Oxygen and argon, up to 500 sccm each, must be spread across the open front of a plasma cleaner's vacuum chamber, so that they cross two trays on their way to the pump port in the rear wall. From the middle of that wall's inner face, the gas arrives through a plain hole of 6.1 bore and 3 long, 78 to the right and 78 up; the line ends in a block on the left wall, whose socket of 6.1 bore is 7 deep, with its floor 97 to the left, 78 up and 242 forward. The chamber is 200 x 200 inside and 270 deep, tray slides reach 63 above its middle, and the line must come out forwards for cleaning, stand oxygen plasma and shed no oil, grease or zinc; we need 200 a year.

The pump draws at the rear, so the gas has to leave at the front. One 6 x 1 tube of 316L, which stands oxygen plasma, does this with a single bend: 245 forward and 175 across, measured to the corner. The bend's radius of 18 is three tube diameters, so the bore stays open.

Six 1 mm holes in the underside, 26 apart, point down toward the trays. They are centred on the 150 of straight tube between the bend and the block. Together they have 6 x 0.785 = 4.7 mm², against 12.6 mm² in the bore, so the holes do most of the throttling and share the flow fairly evenly.

Both ends are plain and open. The block closes one of them, so the tube needs no welded cap, and once it is out it can be rinsed from end to end.

CAD program (build123d, mm):

```python
"""Gas tube. Runs forward from the gas port and across the mouth into its holder. Both its ends are open, and it comes out for cleaning.
The origin is the middle of its rear end, 78 to the right and 78 up from the middle of the rear wall's inner face, and 3 behind that face; -y is forward and z is up"""

from build123d import *

CUT = Mode.SUBTRACT


def row(count, pitch, middle=0):
    """Evenly spaced places about a middle."""
    return [middle + (k - (count - 1) / 2) * pitch for k in range(count)]


CH_SIZE = 200
CH_DEEP = 270
MOUTH_Y = -20
REAR_Y = MOUTH_Y + CH_DEEP
GAS_PORT = (78, 78)
GAS_TUBE, GAS_TUBE_WALL, GAS_TUBE_R, GAS_TUBE_Y, GAS_TUBE_SEAT = 6, 1, 18, 8, 3
GAS_JET, GAS_JETS = 1, row(6, 26, -15)
HOLDER_FLOOR = 3


def disc(d, z0, z1, spots=((0, 0),), mode=Mode.ADD, on=Location()):
    """Cylinders or round holes from z0 to z1."""
    with Locations(*[on * Location((x, y, (z0 + z1) / 2)) for x, y in spots]):
        Cylinder(d / 2, abs(z1 - z0), mode=mode)


run, across = REAR_Y + GAS_TUBE_SEAT - GAS_TUBE_Y, GAS_PORT[0] + CH_SIZE / 2 - HOLDER_FLOOR
with BuildPart() as tube:
    with BuildLine():
        FilletPolyline((0, 0), (0, -run), (-across, -run), radius=GAS_TUBE_R)
    with BuildSketch(Plane.XZ):
        Circle(GAS_TUBE / 2)
        Circle(GAS_TUBE / 2 - GAS_TUBE_WALL, mode=CUT)
    sweep()
    disc(GAS_JET, -GAS_TUBE, 0, [(x - GAS_PORT[0], -run) for x in GAS_JETS], CUT)

result = tube.part
```
